A small crane turns on a bought slewing drive, which stands on the 4.76 mm top of a welded steel box. We need the seat between them.

Datum: the slewing axis, at the box's top face.

- The drive's foot is 246 mm across. It has a centring recess of 120.3 mm, 4 mm deep, and eight M12 threads, 20 mm deep, on a 205 mm circle, the first at 22.5° from the fore-and-aft line.
- M12 × 35 screws come up from inside the box.
- A rotary union passes through the middle and needs 90 mm clear. Its flange, under the box top, is held by two M6 × 20 screws, 54 mm before and behind the axis.
- Load: 3.2 kNm of tilting moment and 1.5 kNm of peak slewing torque.
- The box top is 270 mm deep, fore and aft, and is not flat after welding.
- 40 a year, outdoors.

The drive needs a flat, centred face on a box that welding has distorted. So the seat is a disc laser cut from 15.88 mm S355, welded on first and machined afterwards. Facing takes it down to 12.7 mm everywhere except a 120 mm pilot, which stands 3.2 mm proud and enters the 4 mm recess without bottoming.

The disc is 236 mm across, 5 mm inside the drive's foot all round, which leaves room for a weld. Eight 13.5 mm clearance holes take the M12 screws. After 4.76 mm of box top and 12.7 mm of seat, 17.5 mm of each screw is left for the drive's threads. The tilting moment pulls the worst screw with about 4 × 3.2 / (8 × 0.205) = 7.8 kN.

The bore is 90 mm. The union's two M6 threads run through the ring between bore and pilot, where the plate keeps its full thickness.

CAD program (FreeCAD, mm):

```python
"""Crane seat. Faced round its pilot once the drive box is welded."""

import math
import FreeCAD as App
import Part
from FreeCAD import Vector

T13 = 12.7
T16 = 15.88
CLEAR = {3: 3.4, 4: 4.5, 5: 5.5, 6: 6.6, 8: 9, 10: 11, 12: 13.5}  # ISO 273 clearance holes
SEAT_D = 246
SEAT_PCD = 205
SEAT_BOLTS = 8
SLEW_WAY = 90
SLEW_PILOT = (120, 3)
UNION_SCREW_X = 54


def polar(r, angle):
    return r * math.cos(math.radians(angle)), r * math.sin(math.radians(angle))


def circle_of(pcd, count, start=0):
    return [polar(pcd / 2, start + 360 * k / count) for k in range(count)]


def drilled(part, d, depth, points):
    """Plain holes in the open part, each down into the work from its point."""
    return part.cut([Part.makeCylinder(d / 2, depth, p, Vector(0, 0, -1)) for p in points])


seat = Part.makeCylinder(SEAT_D / 2 - 5, T13)
seat = seat.fuse(Part.makeCylinder(SLEW_PILOT[0] / 2, T16)).removeSplitter()
seat = drilled(seat, SLEW_WAY, T16, [Vector(0, 0, T16)])
seat = drilled(seat, CLEAR[12], T13, [Vector(x, y, T13) for x, y in circle_of(SEAT_PCD, SEAT_BOLTS, 22.5)])
seat = drilled(seat, 6, T16, [Vector(e * UNION_SCREW_X, 0, T16) for e in (-1, 1)])

result = seat
Part.show(result)
```
